This piece carries the driven faceplate of a welding positioner on its reducer. It turns slowly and both ways, with 1,070 N m rated. An emergency stop can put 3,240 N m on it, or 32 kN along its axis.

Measured forward from the reducer's output face:
- That face is 170 mm across, with a central recess of 60 mm, 7 mm deep, and eight M10 threads, 24 mm deep, on a 140 mm circle. Grease must not leak out at the joint.
- A shaft seal for 170 mm runs on this piece, between 2 and 14 mm.
- Fixed screw heads reach forward to 22 mm, and the faceplate's rim must pass ahead of them.
- The faceplate has M10 screws at −27, 0 and 27 sideways, ±40 in height, which reach 21 mm into this piece, and 10 mm dowels at ±48 sideways.

Only 40 a year. Spatter and dust lie outside the seal.

The screw heads fix the length. At 24 mm the faceplate passes them with 2 mm to spare, and its M10 screws get 21 mm of thread.

A plain disc of 170 mm is then enough. Its rim is the seal's track. Plain C45 is too soft for a lip with dust outside it, so the rim must be induction-hardened to 55 HRC and then ground. A 59.94 mm spigot, 6 mm long, centres it in the reducer. Eight M10 screws are sunk 11 mm so that the faceplate lies flat over them. A face groove outside their circle holds an O-ring of 157 mm against the grease.

Class 12.9 screws at about 44 kN and a friction of 0.15 settle the torque. The reducer's joint holds 8 × 44 × 0.15 × 0.07 = 3.7 kN m. The faceplate's six hold about 1.8 kN m, which covers the rated torque. In an emergency stop the two dowels take the rest, about 15 kN each. Their holes are reamed 9.97 mm to grip them.

C45 bar is turned and its rim hardened. It is then drilled, tapped and reamed on the mill, and the rim is ground last.

The model, in CadQuery:

```python
"""Hub. The reducer's output face lies at z = -2, and forward, to the faceplate, is -z."""

import math
import cadquery as cq

GROUND_25 = 25
LEAD_IN = 1  # chamfer of bores and spigots
PILOT_PLAY = 0.06
DOWEL_GRIP = 0.03  # the hole that keeps a pin is reamed so far under size
CLEAR = {4: 4.5, 5: 5.5, 6: 6.6, 8: 9, 10: 11, 12: 13.5, 16: 17.5}
SINK = {8: 15, 10: 18, 12: 20}  # counterbores for ISO 4762 heads


def polar(d, angles):
    return [(d / 2 * math.cos(math.radians(a)), d / 2 * math.sin(math.radians(a))) for a in angles]


def circle_of(d, count, start=0):
    return polar(d, [start + 360 * k / count for k in range(count)])


REDUCER_110 = dict(out=170, out_l=11, out_bolts=circle_of(140, 8, 22.5), out_pilot=60)
OUT_SPIGOT_L = 6
O_RING_CORD = 3
O_RING_GROOVE = 4
FACE_GROOVE_DEEP = 2.4
RING_T = 16
RING_PILOT_L = GROUND_25 - RING_T
HUB_O_RING = 157
HUB_T, HUB_SINK, HUB_DOWELS, HUB_DOWEL_D, HUB_DOWEL_DEEP = 24, 11, [(-48, 0), (48, 0)], 10, 18
HUB_BACK = RING_PILOT_L - REDUCER_110["out_l"]
HUB_FRONT = HUB_BACK - HUB_T
DISC_SCREWS = [(x, y) for x in (-27, 0, 27) for y in (-40, 40)]


def face_groove(bore, z):
    """The groove for an O-ring of this bore."""
    return (
        cq.Workplane("XY", origin=(0, 0, z))
        .circle((bore + O_RING_CORD + O_RING_GROOVE) / 2)
        .circle((bore + O_RING_CORD - O_RING_GROOVE) / 2)
        .extrude(-FACE_GROOVE_DEEP)
    )


HUB_R, HUB_SPIGOT = REDUCER_110["out"] / 2, REDUCER_110["out_pilot"] - PILOT_PLAY


def faceplate_seat(hub):
    return (
        hub.faces("<Z")
        .workplane(origin=(0, 0, HUB_FRONT))
        .pushPoints(DISC_SCREWS)
        .hole(10)
        .pushPoints(HUB_DOWELS)
        .hole(HUB_DOWEL_D - DOWEL_GRIP, HUB_DOWEL_DEEP)
    )


def make_hub():
    spigot = (
        cq.Workplane("XY", origin=(0, 0, HUB_FRONT))
        .circle(HUB_SPIGOT / 2)
        .extrude(HUB_T + OUT_SPIGOT_L)
        .faces(">Z")
        .edges()
        .chamfer(LEAD_IN)
    )
    hub = (
        cq.Workplane("XY", origin=(0, 0, HUB_FRONT))
        .circle(HUB_R)
        .extrude(HUB_T)
        .faces("|Z")
        .edges()
        .chamfer(LEAD_IN)
        .union(spigot)
        .cut(face_groove(HUB_O_RING, HUB_BACK))
        .faces("<Z")
        .workplane(origin=(0, 0, HUB_FRONT))
        .pushPoints(REDUCER_110["out_bolts"])
        .cboreHole(CLEAR[10], SINK[10], HUB_SINK)
    )
    return faceplate_seat(hub)


result = make_hub()
```
